- Upper half of a folding propeller's hub on a small drone: two blades swing between it and the lower hub.
- Datum: top face of the lower hub's plate, z 0, on the rotor axis; mm.
- Lower hub: oval, 24 x 11; a block in its middle rises to z 3.8; 1.4 screws come up through it at x ±7.5.
- Blades: eyes with a bore of 3.2, 3.6 thick, centred on the same two points; they swing 100° each way and must move freely.
- Shaft screw: on the axis, head 3.2 across; it is fitted last, from above.
- Load: each blade pulls outward with about 22 N at 6,500 rpm.
- Hard knocks when a blade hits something.
- Four per drone, so 400,000 a year.

The blades' pull goes through two small pins, so toughness comes first. I mould the cap in nylon, pins included, which saves two metal pins a rotor. Each pin is 3 mm at its tip and 3.8 mm long, so a 3.6 mm eye keeps 0.2 mm of float when the cap sits on the hub's block.

If the cap alone held the pin, 22 N at half its length would be 42 N mm, about 15 MPa at the root, which nylon bears. In fact the screw also ties the tip to the hub. Its 1.1 mm pilot runs 4.5 mm deep, up into the plate, and leaves about 0.9 mm of wall.

The oval plate is 1.2 mm thick and matches the hub's outline. Above it the cap domes by 1.1 mm. A 4.2 mm hole on the axis lets the shaft screw and its driver through.

CAD program (FreeCAD, mm):

```python
"""Hub cap. Heights are the drone's: the datum, the top face of the lower hub's plate, is at z 51.3 here."""

import math
import FreeCAD as App
import Part
from FreeCAD import Vector

PIN_DRAFT = 0.6
PILOT = 1.1
HUB = (24, 11)
HUB_Z = (50.2, 51.3)
CAP_PLATE_Z = 55.1
HUB_TOP = 57.4
PIVOT_X = 7.5
PIVOT_D = 3
CAP_HOLE = 4.2


def tan(degrees):
    return math.tan(math.radians(degrees))


def post(x, y, d, root, tip, draft=PIN_DRAFT):
    """A round boss or core pin, d across at its tip."""
    length = abs(tip - root)
    return Part.makeCone(d / 2 + length * tan(draft), d / 2, length, Vector(x, y, root), Vector(0, 0, math.copysign(1, tip - root)))


def pilot(x, y, mouth, floor, d=PILOT):
    """The cored hole for a tapping screw, with its lead-in."""
    way = math.copysign(1, floor - mouth)
    return post(x, y, d, mouth - way * 0.1, floor, 0.3).fuse(post(x, y, d - 0.2, mouth - way * 0.1, mouth + way * 0.3, 40))


def oval(size, z):
    ellipse = Part.Ellipse(Vector(0, 0, z), size[0] / 2, size[1] / 2)
    return Part.Wire([ellipse.toShape()])


edge = CAP_PLATE_Z + 1.2
plate = Part.Face(oval(HUB, CAP_PLATE_Z)).extrude(Vector(0, 0, edge - CAP_PLATE_Z))
sections = [oval((HUB[0] * f, HUB[1] * f), z) for z, f in ((edge, 1), (HUB_TOP - 0.4, 0.78), (HUB_TOP, 0.45))]
dome = Part.makeLoft(sections, True, False, False, 8)
cap = plate.fuse(dome)
cap = cap.fuse([post(x, 0, PIVOT_D, CAP_PLATE_Z, HUB_Z[1]) for x in (PIVOT_X, -PIVOT_X)]).removeSplitter()  # the blades' pins
for x in (PIVOT_X, -PIVOT_X):
    cap = cap.cut(pilot(x, 0, HUB_Z[1], CAP_PLATE_Z + 0.7))
cap = cap.cut(Part.makeCylinder(CAP_HOLE / 2, HUB_TOP - CAP_PLATE_Z + 2, Vector(0, 0, CAP_PLATE_Z - 1)))

result = cap
Part.show(result)
```
